The deck carries a grapple's slewing ring below and its motor above. The datum is the turning axis.

- Below: the ring's inner race, 498 mm outside and 382 mm bore, takes 24 M16 screws on a 416 mm circle, the first at 4.5 degrees. Its grease way is at 208 mm radius and 267 degrees. The toothed outer race is 624 mm across; its screws, with 24 mm heads on a 556 mm circle, must be reached from above.
- Above, at y = 360 mm: a motor with a 125 mm pilot and four M12 screws on a 160 mm circle. Its pinion meshes with the ring.
- Above, in the middle: a swivel case on four M10 screws on a 186 mm circle. The swivel's 130 mm foot turns in the deck's middle.
- Also above: a neck, 486 mm outside, which is welded on.
- Round the edge hang 5 mm guards, which follow your outline on M10 screws.

The ring brings up to 129 kN·m of tilting moment. Forty a year.

Mesh and ring seat decide how this plate is made. It is 25 mm S355, laser-cut. After welding, the ring seat and the motor's pilot bore are milled in one setting, so the 360 mm centre distance doesn't depend on weld distortion.

The outline is a drum of 337 mm radius, 25 mm outside the ring's teeth. Straight flanks run to a 120 mm nose round the motor, which leaves 40 mm of plate beyond the centres of its screws. A recess 3 mm deep and 498.3 mm across centres the inner race.

The middle hole is 136 mm, so the swivel's foot turns with 3 mm to spare. One 26 mm hole at 278 mm radius serves all the outer race's screws, since they pass under it as the ring turns. The grease way is tapped M10 x 1 on top. The guards' M10 threads go 22 mm into the edge at mid-thickness, where the plate leaves about 8 mm of metal above and below the core hole.

The part in build123d (millimetres):

```python
"""Deck."""

from math import asin, cos, degrees, radians, sin, tan
from build123d import *

def polar(radius, angle, centre=(0, 0)):
    return Vector(centre) + Vector(radius * cos(radians(angle)), radius * sin(radians(angle)))


PLATE = 25
DRILL_POINT = 118
PORT = 20.96
PORT_DRILL = 19.15
BIG_PORT, BIG_PORT_DRILL = 26.44, 24.5  # G3/4, ISO 228
NIPPLE, NIPPLE_PITCH, NIPPLE_DEPTH, GREASE_WAY = 10, 1, 8, 5  # M10 x 1 for DIN 71412 nipples
COARSE = {8: 1.25, 10: 1.5, 12: 1.75, 16: 2, 20: 2.5, 24: 3}
CLEAR = {8: 9, 10: 11, 12: 13.5, 16: 17.5, 20: 22, 24: 26}
PILOT = 3
PILOT_PLAY = 0.3
RACE_D = 498
INNER_PCD = 416
OUTER_PCD = 556
RING_SCREWS = 24
RING_TURN = 4.5
RING_SCREW = 16
DECK_SEAT_BORE = 378
MODULE = 6
RING_TEETH = 102
PINION_TEETH = 18
MOTOR_Y = MODULE * (RING_TEETH + PINION_TEETH) / 2
DRUM_R = 342
LOBE_NOSE_R = 125
GUARD_T = 5
LOBE_ANGLE = degrees(asin((DRUM_R - LOBE_NOSE_R) / MOTOR_Y))
DRUM_SCREWS, LOBE_SCREWS, GUARD_SCREW, GUARD_THREAD = (157, 212, 270, 328, 383), (45, 210), 10, 22
GREASE_ANGLE = 267
ACCESS_AT, ACCESS_D = (-OUTER_PCD / 2, 0), 26  # the ring gear's screws pass under this hole of the deck
RING_GREASE = polar(INNER_PCD / 2, GREASE_ANGLE)
MOTOR_PCD = 160
MOTOR_PILOT = 125
MOTOR_SCREW = 12
SWIVEL_SCREW = 10
DECK_HOLE = 136
CASE_PCD = 186
MAX = (Align.CENTER, Align.CENTER, Align.MAX)


def along(origin, z_dir, x_dir):
    return Plane(origin, x_dir=x_dir, z_dir=z_dir).location


def radial(radius, angle, z):
    """A place on a round piece, its z pointing outward."""
    return along(polar(radius, angle) + Vector(0, 0, z), polar(1, angle), (0, 0, 1))


def drilled(d, depth):
    """A blind hole from the current places, against their z, with the drill's point."""
    Cylinder(d / 2, depth, align=MAX, mode=Mode.SUBTRACT)
    with Locations((0, 0, -depth)):
        Cone(0, d / 2, d / 2 / tan(radians(DRILL_POINT / 2)), align=MAX, mode=Mode.SUBTRACT)


def tapped(d, depth, pitch=None, way=None):
    """A blind thread; its core hole goes three pitches deeper."""
    pitch = pitch or COARSE[d]
    Cylinder(d / 2, depth, align=MAX, mode=Mode.SUBTRACT)
    drilled(core_drill(d, pitch), way or depth + 3 * pitch)


def core_drill(d, pitch):
    return {PORT: PORT_DRILL, BIG_PORT: BIG_PORT_DRILL}.get(d, round(d - pitch + 0.01, 1))


def section(points):
    """Half the section of a round piece, from its (diameter, z) corners."""
    with BuildSketch(Plane.XZ) as half:
        with BuildLine():
            Polyline(*[(d / 2, z) for d, z in points], close=True)
        make_face()
    return half.sketch


def band(inner, outer, start, width):
    return section([(inner, start), (outer, start), (outer, start + width), (inner, start + width)])


def ring_holes(pcd):
    return [polar(pcd / 2, RING_TURN + 360 * k / RING_SCREWS) for k in range(RING_SCREWS)]


def square(pcd, turn=45):
    return [polar(pcd / 2, turn + 90 * k) for k in range(4)]


def guard_screws(inset):
    """Places of the guards' screws on the deck's level, z outward: five on the drum, four on the lobe."""
    places = [radial(DRUM_R - inset, angle, PLATE / 2) for angle in DRUM_SCREWS]
    for angle, way in ((LOBE_ANGLE, 90), (180 - LOBE_ANGLE, -90)):
        places += [Pos(polar(s, angle + way)) * radial(DRUM_R - inset, angle, PLATE / 2) for s in LOBE_SCREWS]
    return places


def drum_outline(inset):
    r, nose = DRUM_R - inset, LOBE_NOSE_R - inset
    with BuildSketch() as outline:
        with BuildLine():
            ThreePointArc(polar(r, 180 - LOBE_ANGLE), (0, -r), polar(r, LOBE_ANGLE))
            ThreePointArc(polar(nose, LOBE_ANGLE, (0, MOTOR_Y)), (0, MOTOR_Y + nose), polar(nose, 180 - LOBE_ANGLE, (0, MOTOR_Y)))
            for angle in (LOBE_ANGLE, 180 - LOBE_ANGLE):
                Line(polar(r, angle), polar(nose, angle, (0, MOTOR_Y)))
        make_face()
    return outline.sketch


MOTOR_HOLES = [p + Vector(0, MOTOR_Y) for p in square(MOTOR_PCD)]

with BuildPart() as deck:
    extrude(drum_outline(GUARD_T), PLATE, dir=(0, 0, 1))
    revolve(band(DECK_SEAT_BORE, RACE_D + PILOT_PLAY, 0, PILOT), Axis.Z, mode=Mode.SUBTRACT)
    Hole(DECK_HOLE / 2)
    with Locations((0, MOTOR_Y)):
        Hole(MOTOR_PILOT / 2)
    with Locations(*ring_holes(INNER_PCD)):
        Hole(CLEAR[RING_SCREW] / 2)
    with Locations(*MOTOR_HOLES):
        Hole(MOTOR_SCREW / 2)
    with Locations(*square(CASE_PCD)):
        Hole(SWIVEL_SCREW / 2)
    with Locations(*guard_screws(GUARD_T)):
        tapped(GUARD_SCREW, GUARD_THREAD)
    with Locations(ACCESS_AT):
        Hole(ACCESS_D / 2)
    with Locations(RING_GREASE + Vector(0, 0, PLATE)):
        tapped(NIPPLE, NIPPLE_DEPTH, NIPPLE_PITCH)
        Hole(GREASE_WAY / 2)

result = deck.part
```
